Design the bracket that carries two rear castors, two deck pillars and a circuit board on a service robot. Datum: centre of its seat on the chassis plate; x across, y forward, z up, in mm.

- Seat: flat plate 132 wide, M6 threads at (±32, ±26).
- Castors: M12 stems at (±135, 0), mounting face at z = 64.65. Their wheels trail the stems by 24 and sweep a 63 radius below it.
- Pillars: stand on top, M6 from below, at (±178, 20).
- Circuit board: M3 pillars with threaded studs at (±86, ±30).
- A battery stands on the same plate from y = 43 forward. Its foot is 4.5 thick, and a clip on the two front seat screws must reach level over it with slight play.
- Load: 230 N on each castor, passed on to the pillar beside it; triple in a shock.
- 500 a year, indoors.

Two high seats and one low one, with the castors turning underneath, make a hat section upside down. One laser-cut strip of S235, 380 x 84 mm in plan and folded four times, does it without a weld. It is zinc plated.

The 4.76 mm plate settles two things. It stands 0.26 mm higher than the battery's foot, so the clip lies flat on it and still lets the foot slide. It also gives the M3 studs a full thread.

The pillar stands 43 mm outboard of its castor's stem, and in a turn the wheel can trail 24 mm inboard of the stem: 230 N x 67 mm = 15.4 N m. Across the 13 mm stem hole, 71 mm of width leaves 268 mm³, so 57 MPa, or 172 MPa in a shock. S235 yields at 235 MPa.

The outer faces of the upright walls stand at x = ±60, about 12 mm clear of the castors' sweep.

The model, in FreeCAD:

```python
"""Castor bridge."""

import math

import FreeCAD as App
import Part
from FreeCAD import Vector

SLAB = 6.35
PLATE = 4.76
PLATE_R = 5
M6_FREE = 6.6
M12_FREE = 13
WALL = 3
SKIRT_Z = 26
CHASSIS_Z = SKIRT_Z + WALL
CHASSIS_TOP = CHASSIS_Z + SLAB
BRIDGE, VALLEY_X, VALLEY_HOLES, SEAT_HOLES = (380, 84), 58, (64, 52), (172, 60)
CASTOR_X, CASTOR_Y = 135, -168
CASTOR_H = 100
SEAT_Z = CASTOR_H + PLATE


def pair(x, *ys):
    """Points at -x and +x for each y."""
    return [(side * x, y) for y in ys for side in (-1, 1)]


def grid(size, centre=(0, 0)):
    """The four corners of a hole pattern."""
    return [(centre[0] + x, centre[1] + y) for x, y in pair(size[0] / 2, -size[1] / 2, size[1] / 2)]


def shifted(spots, y):
    return [(u, v + y) for u, v in spots]


PILLARS = pair(178, -148)
VALLEY_SCREWS = grid(VALLEY_HOLES, (0, CASTOR_Y))


def holes(d, spots):
    """Cylinders for holes right through the piece."""
    return [Part.makeCylinder(d / 2, SEAT_Z + PLATE, Vector(x, y, -PLATE)) for x, y in spots]


def bent(points, t, r):
    """The section of a bent sheet, from the corners of its middle line."""
    points = [Vector(x, 0, z) for x, z in points]
    across = Vector(0, 1, 0)
    radius = r + t / 2
    edges, rims = [], []
    for offset in (t / 2, -t / 2):
        first = points[0] + (points[1] - points[0]).normalize().cross(across) * offset
        last = points[-1] + (points[-1] - points[-2]).normalize().cross(across) * offset
        here = first
        for before, corner, after in zip(points, points[1:], points[2:]):
            a = (corner - before).normalize()
            b = (after - corner).normalize()
            half = a.getAngle(b) / 2
            reach = radius * math.tan(half)
            normal_a, normal_b = a.cross(across), b.cross(across)
            start = corner - a * reach + normal_a * offset
            middle = (corner + (b - a).normalize() * (radius / math.cos(half) - radius)
                      + (normal_a + normal_b).normalize() * offset)
            end = corner + b * reach + normal_b * offset
            edges.append(Part.LineSegment(here, start).toShape())
            edges.append(Part.Arc(start, middle, end).toShape())
            here = end
        edges.append(Part.LineSegment(here, last).toShape())
        rims.append((first, last))
    for p, q in zip(*rims):
        edges.append(Part.LineSegment(p, q).toShape())
    return Part.Face(Part.Wire(Part.sortEdges(edges)[0]))


low, high = PLATE / 2, SEAT_Z - CHASSIS_TOP - PLATE / 2
end = BRIDGE[0] / 2
section = bent([(-end, high), (-VALLEY_X, high), (-VALLEY_X, low), (VALLEY_X, low), (VALLEY_X, high), (end, high)], PLATE, PLATE_R)
bridge = section.translated(Vector(0, -BRIDGE[1] / 2, 0)).extrude(Vector(0, BRIDGE[1], 0))
bridge = bridge.cut(
    holes(M6_FREE, shifted(VALLEY_SCREWS + PILLARS, -CASTOR_Y))
    + holes(M12_FREE, pair(CASTOR_X, 0))
    + holes(3, grid(SEAT_HOLES))
)

result = bridge
Part.show(result)
```
